A drum turns on a fixed shaft, and this cover closes its bearing at the end where the shaft comes out, turning with the drum at 24 rpm. From the drum head's outer face, the bearing's 140 mm outer ring ends 25 mm inside and must be kept in; the shaft is 75 mm across from 16 mm inside outward, with a 91 mm circlip just behind that. Eight M12 bolts on a 200 mm circle, with bonded sealing washers under their heads, pass through the head into a hub, and a shaft clamp leaves 150 mm of room outside. Abrasive slurry splashes it all day and must never get in, grease can be added from outside, and 60 are made a year.

Grit that gets past here ruins the bearing and reaches the magnets, so I use two lip seals with grease between them. Both face outward, and fresh grease leaves under the outer lip, carrying dirt with it.

The inner seal is 75 × 120 × 12 and the outer 75 × 95 × 10. Both go in from inside, and a 3 mm outer wall stops grease pressure from pushing the outer one out. An M6 nipple hole, 54 mm from the axis, opens into the space between them.

A nose 139.85 mm across reaches 24.7 mm in, centres the cover in the bearing's seat and stops 0.3 mm short of the outer ring. Its 128 mm bore clears the circlip.

The flange is 240 mm across and 20 mm thick. It seats metal to metal on a 230 mm land, with an O-ring in a 2.7 mm step round it. The bolt holes lie inside that ring, so the bolts' sealing washers must keep slurry out of them.

It is turned from S355, drilled and tapped in a jig, and painted with its seats masked.

CAD program (CadQuery, mm):

```python
"""Seal cover."""

import cadquery as cq

HEAVY = 20
CLEAR = {4: 4.2, 5: 5.5, 6: 6.6, 8: 9, 10: 11, 12: 13.5, 16: 17.5, 20: 22}
DRUM_L = 2400
HEAD_OUT = DRUM_L / 2 + HEAVY
FLANGE_D = 240
HUB_R = 100
HUB_BOLTS = 8
BEARING_D = 140
BEARING_W = 40
BEARING_Y = 1155
HUB_LIP = 128
RECESS = 14
CORD_GAP = 2.7
FLANGE_RING = 230
INNER_SEAL = (120, 12)
OUTER_SEAL = (95, 10)
SEAL_WALL = 3
NIPPLE_R = 54
NECK_D = 75
EDGE = 1  # chamfer on the end edges

COVER_NOSE = BEARING_Y + BEARING_W + 0.3 - HEAD_OUT
SEAL_ZS = [-RECESS, HEAVY - SEAL_WALL - OUTER_SEAL[1]]

nose_r = (BEARING_D - 0.15) / 2  # the nose keeps the outer ring in
ring_r = FLANGE_RING / 2
flange_r = FLANGE_D / 2
neck_r = (NECK_D + 3) / 2
outer_seal_r = OUTER_SEAL[0] / 2
inner_seal_r = INNER_SEAL[0] / 2
middle_r = (INNER_SEAL[0] - 6) / 2
lip_r = HUB_LIP / 2
inner_seal_top = SEAL_ZS[0] + INNER_SEAL[1]
outer_seal_top = HEAVY - SEAL_WALL

section = [
    # outside, from the nose up to the flange
    (lip_r + EDGE, COVER_NOSE),
    (nose_r - EDGE, COVER_NOSE),
    (nose_r, COVER_NOSE + EDGE),
    (nose_r, 0),
    (ring_r - EDGE, 0),
    (ring_r, EDGE),
    (ring_r, CORD_GAP),
    (flange_r - EDGE, CORD_GAP),
    (flange_r, CORD_GAP + EDGE),
    (flange_r, HEAVY - EDGE),
    (flange_r - EDGE, HEAVY),
    # bores, from the neck down to the nose
    (neck_r + EDGE, HEAVY),
    (neck_r, HEAVY - EDGE),
    (neck_r, outer_seal_top + EDGE),
    (neck_r + EDGE, outer_seal_top),
    (outer_seal_r, outer_seal_top),
    (outer_seal_r, SEAL_ZS[1] + EDGE),
    (outer_seal_r + EDGE, SEAL_ZS[1]),
    (middle_r, SEAL_ZS[1]),
    (middle_r, inner_seal_top + EDGE),
    (middle_r + EDGE, inner_seal_top),
    (inner_seal_r, inner_seal_top),
    (inner_seal_r, SEAL_ZS[0] + EDGE),
    (inner_seal_r + EDGE, SEAL_ZS[0]),
    (lip_r, SEAL_ZS[0]),
    (lip_r, COVER_NOSE + EDGE),
]

cover = cq.Workplane("XZ").polyline(section).close().revolve(360, (0, 0, 0), (0, 1, 0))

# flange bolts
cover = (
    cover.copyWorkplane(cq.Workplane("XY", origin=(0, 0, HEAVY)))
    .polarArray(HUB_R, 180 / HUB_BOLTS, 360, HUB_BOLTS)
    .hole(CLEAR[12])
)

# nipple hole into the space between the seals
cover = (
    cover.copyWorkplane(cq.Workplane("XY", origin=(0, 0, HEAVY)))
    .pushPoints([(0, NIPPLE_R)])
    .hole(5, HEAVY - SEAL_ZS[1] + 2)
)
cover = (
    cover.copyWorkplane(cq.Workplane("XY", origin=(0, 0, HEAVY)))
    .pushPoints([(0, NIPPLE_R)])
    .hole(6, 10)
)

result = cover
```
